Two ball casters carry the front of a 375 mm wide indoor robot. This part holds them on the chassis plate, whose top on the centre line is the datum.

Requirements:
- Seat each caster 22 mm above the datum and 68 mm to either side, on one line across the robot. The casters hang below their seats: M8 studs 25 mm long, housings 54 mm across.
- Leave room on each stud for a 1.6 mm washer and a 9.2 mm lock nut.
- Mount on the plate through its M4 clearance holes 11 mm either side of centre, and locate on 3 mm dowels 20 mm either side.
- Carry 60 N upward at either caster without visible give, since the deck's level depends on it.
- 20 a year.

The casters sit higher than the plate and well outside its centre, which calls for a beam on a foot. I mill both as one T from 6061-T6, so no joint can work loose between them.

The foot is 50 mm wide and 22 mm high, which sets the seats' height. It ends 16 mm short of the caster housings. Its underside takes two M4 threads, 10 mm deep, and two pressed dowels.

The beam is 20 x 12 mm and 164 mm long. Twelve millimetres is nearly all that the studs allow: 12 + 1.6 + 9.2 = 22.8 of 25 mm. At the foot's edge 60 N acts on a 43 mm lever. That is 2.6 N m on a section modulus of 480 mm³, or 5.4 MPa, and the seat moves about 0.01 mm. The 9 mm stud holes leave a little play for setting the casters.

The model, in CadQuery:

```python
"""Caster bridge."""

import cadquery as cq

PLATE_T = 4
LOWER_Z = 22
LOWER_TOP = LOWER_Z + PLATE_T
M8_CLEAR = 9
M4_THREAD, DOWEL_DEPTH = 10, 7
DOWEL_PRESS = 2.98
CASTER_Y = 68
FRONT_CASTER_H = 48
BRIDGE, BRIDGE_FOOT = (20, 164, 12), (50, FRONT_CASTER_H - LOWER_TOP)
BRIDGE_SCREWS, BRIDGE_DOWELS = [(0, 11), (0, -11)], [(0, 20), (0, -20)]
ON_FLOOR = (True, True, False)

bridge = (
    cq.Workplane("XY")
    .box(BRIDGE[0], *BRIDGE_FOOT, centered=ON_FLOOR)
    .union(cq.Workplane("XY", origin=(0, 0, BRIDGE_FOOT[1])).box(*BRIDGE, centered=ON_FLOOR))
    .faces(">Z")
    .workplane(origin=(0, 0, 0))
    .rarray(1, 2 * CASTER_Y, 1, 2)
    .hole(M8_CLEAR)
)
for places, d, depth in ((BRIDGE_SCREWS, 4, M4_THREAD), (BRIDGE_DOWELS, DOWEL_PRESS, DOWEL_DEPTH)):  # M4, and the dowels
    bridge = bridge.cut(cq.Workplane("XY").pushPoints(places).circle(d / 2).extrude(depth))

result = bridge
```
